An air piston pushes this plunger into trapped oil to raise its pressure. Distances are forward from the piston's front face, at rest.

- Piston: 12 mm bore, 11 mm thick at the hub, with an O-ring in the bore from −5 to −7. An M10 locknut, 11.4 high on a 2 mm washer, is tightened to 15 N·m. Space behind is free to −40.
- Two O-rings for a 16 mm shaft lie between 150 and 159 and must always seal.
- Oil enters from a gallery between 161 and 167.
- A 16 mm high-pressure lip seal lies from 169 to 174. At rest oil must flow through it; after about 10 mm of travel it must be shut.
- The piston can travel 148 mm. The tip then stands in an 18 mm well in the ram. The well's floor is at 301 with the ram at rest, and at 314 after the ram's 13 mm stroke. If oil is short, the ram lags and the tip lands on the floor.
- Thrust is 4.7 kN, 7.9 kN in a fault.
- A million strokes between seal changes.
- 3,000 a year.

Seal life decides the surface, and the seals' positions decide the length. The plunger is C45, turned and its flats milled while soft, then induction hardened, ground to 15.94 mm and hard chromed to 16 f8.

It reaches 165.5 mm ahead of the piston. At rest the tip stands short of the lip seal, while the full diameter still fills both O-rings. After 148 mm of travel it clears the well's floor by 0.5 mm, provided that the ram is fully out. If oil is short, the tip lands on the floor; 7.9 kN on its 10.9 mm flat end is about 85 MPa, which C45 bears easily. The tip narrows to 13 mm over 4 mm, about 20° a side, with rounded edges, because it enters the lip seal at every stroke.

Thrust passes through the shoulder between 16 and 12 mm, so the nut only holds the piston on. The stem runs 33 mm back, past the nut, and ends in flats 7 mm across. A spanner holds it there, away from the chrome. The centre in the stem's end is 60° and 4 mm across, because a tailstock's 60° point would bottom in a 90° cone. The point reaches 3.5 mm deep, so a 2 mm hole runs on below the cone, to 4.2 mm.

The part in CadQuery (millimetres):

```python
"""Plunger. z runs backward from the tip; the piston's front face is at z = 165.5."""

import cadquery as cq

M10_D = 10
FIT = 0.04  # comes off the stem, so that it slides into the piston
UNDER_CHROME = 0.06  # ground off the 16 mm diameter, which is f8 once chromed
EDGE, LEAD = 0.5, 1  # chamfers on the stem: end of its plain part; end of its thread
PLUNGER_D = 16
FLANGE_T = 24
GLAND_L = 20
BARREL_L = 70
COVER_L = 50
OIL_PORT = 41
TUBE_L = 177
REAR_SPIGOT = 6
BUMPER_T = 4
BUMPER_SUNK = 3
PISTON_T = 14
STEM_D = 12
STEM_L = 33
STEM_PLAIN = 9.5
STEM_AF = 7
STEM_FLATS = 6
CENTRE_D, DRILL_D, DRILL_L = 4, 2, 2.5  # 60 degree centre for the tailstock; the drilled hole below it clears the point
TIP_D, TIP_L, TIP_R, TIP_BLEND = 13, 4, 1.5, 5  # 20 degree lead-in for the pressure seal
X_BARREL = FLANGE_T + GLAND_L
X_COVER = X_BARREL + BARREL_L
X_TUBE = X_COVER + COVER_L
X_REAR = X_TUBE + TUBE_L
X_PISTON = X_REAR - REAR_SPIGOT - 2 * (BUMPER_T - BUMPER_SUNK) - PISTON_T
X_TIP = X_COVER + OIL_PORT - 1.5
PLUNGER_L = X_PISTON - X_TIP


def turned(*points):
    """A half section of (diameter, z), revolved."""
    half = cq.Workplane("XZ").polyline([(d / 2, z) for d, z in points]).close()
    return half.revolve(360, (0, 0, 0), (0, 1, 0))


ground, end = PLUNGER_D - UNDER_CHROME, PLUNGER_L + STEM_L
plunger = (
    turned((0, 0), (TIP_D, 0), (ground, TIP_L), (ground, PLUNGER_L), (0, PLUNGER_L))
    .faces("<Z").edges().fillet(TIP_R)
    .edges(cq.selectors.NearestToPointSelector((0, 0, TIP_L))).fillet(TIP_BLEND)
)
stem = (
    cq.Workplane("XY", origin=(0, 0, PLUNGER_L))
    .circle((STEM_D - FIT) / 2).extrude(STEM_PLAIN)
    .faces(">Z").edges().chamfer(EDGE)
    .faces(">Z").workplane().circle(M10_D / 2).extrude(STEM_L - STEM_PLAIN)
    .faces(">Z").edges().chamfer(LEAD)
)
cone_end = end - (CENTRE_D - DRILL_D) / 2 * 3**0.5  # 30 degrees a side
centre = turned((0, cone_end - DRILL_L), (DRILL_D, cone_end - DRILL_L + 0.3 * DRILL_D), (DRILL_D, cone_end), (CENTRE_D, end), (0, end))
flats = (  # a spanner holds it here while the nut is turned
    cq.Workplane("XY", origin=(0, 0, end - STEM_FLATS))
    .rarray(STEM_AF + M10_D, 1, 2, 1)
    .rect(M10_D, 2 * M10_D)
    .extrude(STEM_FLATS)
)

result = plunger.union(stem).cut(centre).cut(flats)
```
